A small toy gearbox needs 400,000 of these a year: a gear in the middle of the train that slows the motion twice, running greased on a fixed 2 mm steel pin between bosses 5.75 mm apart. From the lower boss upward, it is driven by a PA6 pinion 9 mm away (10 teeth, module 0.5, shift +0.35, from 3.05 to 5.55 mm) and drives a PA6 wheel 10 mm away (30 teeth, module 0.5, shift −0.35, from 0.2 to 3.25 mm) with up to 0.035 N m. The driving gear also carries a wheel of 13 mm diameter, whose top lies 0.55 mm below the lower boss's face.

The distances settle both sets of teeth: 9 × 2 / 0.5 − 10 = 26 on the wheel, with a shift of −0.35, and 10 × 2 / 0.5 − 30 = 10 on the pinion, with +0.35.

The pinion is the loaded end: 0.035 / 0.0025 = 14 N on 3.05 mm of width gives about 31 MPa at a tooth's root. Acetal carries that, and it runs against nylon on both sides.

The pinion runs from 0.2 to 3.65 mm and the wheel from there to 5.55 mm. The wheel is only 1.9 mm wide, because it must pass above the driven wheel beside it. The gap there is 0.4 mm, which the end play of both gears can just use up.

The bore is 2.05 mm, with a chamfer at its lower mouth so that the gear finds its pin. About 1 mm of plastic is left between bore and tooth root. Wheel and pinion are one injection moulding, drawn along the axis.

The model, in build123d:

```python
"""Second gear. z runs up the pin, and the lower boss's face is at z = 1.55."""

import math
from build123d import *

ADD = Mode.ADD
CUT = Mode.SUBTRACT
DRAFT = 0.6
FINE = 0.5
SHIFT = 0.35
BACKLASH = 0.05
PINION_TEETH = 10
SECOND_TEETH = 26
WHEEL_Z, SECOND_Z, THIRD_Z, OUTPUT_Z = (-1.8, 1), (5.2, 7.1), (1.75, 4.8), (-4.4, 1)  # from, to: the driving gear's 13 mm wheel, this gear's wheel, the driven wheel, the gear after that; this gear's pinion passes over the 13 mm wheel at any end play
GEAR_PLAY = 0.05
PIN_D = 2


def slope(angle):
    return math.tan(math.radians(angle))


def polar(r, angle):
    return Vector(r, 0).rotate(Axis.Z, angle)


def post(d, z0, z1, *places, draft=DRAFT, mode=ADD):
    """Round posts, d across at z0 and wider by their draft toward z1."""
    plane, long = Plane((0, 0, z0), x_dir=(1, 0, 0), z_dir=(0, 0, z1 - z0)), abs(z1 - z0)
    with Locations(*places or [(0, 0)]):
        add(Solid.make_cone(d / 2, d / 2 + long * slope(draft), long, plane) if draft else Solid.make_cylinder(d / 2, long, plane), mode=mode)


def bore(d, z0, z1, *places):
    post(d, z0, z1, *places, draft=0, mode=CUT)


def lead_in(d, z, way, *places, size=0.3):
    """A chamfer in the mouth of a bore that runs from z in that way."""
    post(d - 0.2, z + way * (size + 0.1), z - way * 0.1, *places, draft=45, mode=CUT)


def teeth(module, count, shift, z0, z1):
    """Involute teeth of 20 degrees, the first on +x."""
    pitch, angle = module * count / 2, math.radians(20)
    base, root, tip = pitch * math.cos(angle), pitch + module * (shift - 1.25), pitch + module * min(shift + 1, 1.25)
    thick = module * (math.pi / 2 + 2 * shift * math.tan(angle)) - BACKLASH

    def flank(r, hand):
        roll = math.acos(min(base / r, 1))
        return polar(r, hand * math.degrees(thick / (2 * pitch) + math.tan(angle) - angle - math.tan(roll) + roll))

    start, outline = max(base, root), []
    tooth = [Edge.make_three_point_arc(*(flank(r, hand) for r in (start, (start + tip) / 2, tip))) for hand in (-1, 1)]
    tooth += [Edge.make_line(flank(tip, -1), flank(tip, 1)), Edge.make_line(flank(root, 1), flank(root, -1).rotate(Axis.Z, 360 / count))]
    tooth += [Edge.make_line(flank(root, hand), flank(base, hand)) for hand in (-1, 1) if root < base]
    for k in range(count):
        outline += [edge.rotate(Axis.Z, 360 * k / count) for edge in tooth]
    extrude(Pos(0, 0, z0) * Face(Wire(outline)), z1 - z0, dir=(0, 0, 1))


GEAR_SPANS = [(WHEEL_Z[0], SECOND_Z[1]), (THIRD_Z[0], SECOND_Z[1]), (OUTPUT_Z[0] - 0.4, THIRD_Z[1])]


def gear_bore(z0, z1):
    bore(PIN_D + GEAR_PLAY, z0, z1)
    lead_in(PIN_D + GEAR_PLAY, z0, 1)


with BuildPart() as gear:
    teeth(FINE, SECOND_TEETH, -SHIFT, *SECOND_Z)
    teeth(FINE, PINION_TEETH, SHIFT, GEAR_SPANS[1][0], SECOND_Z[0])
    gear_bore(*GEAR_SPANS[1])

result = gear.part
```
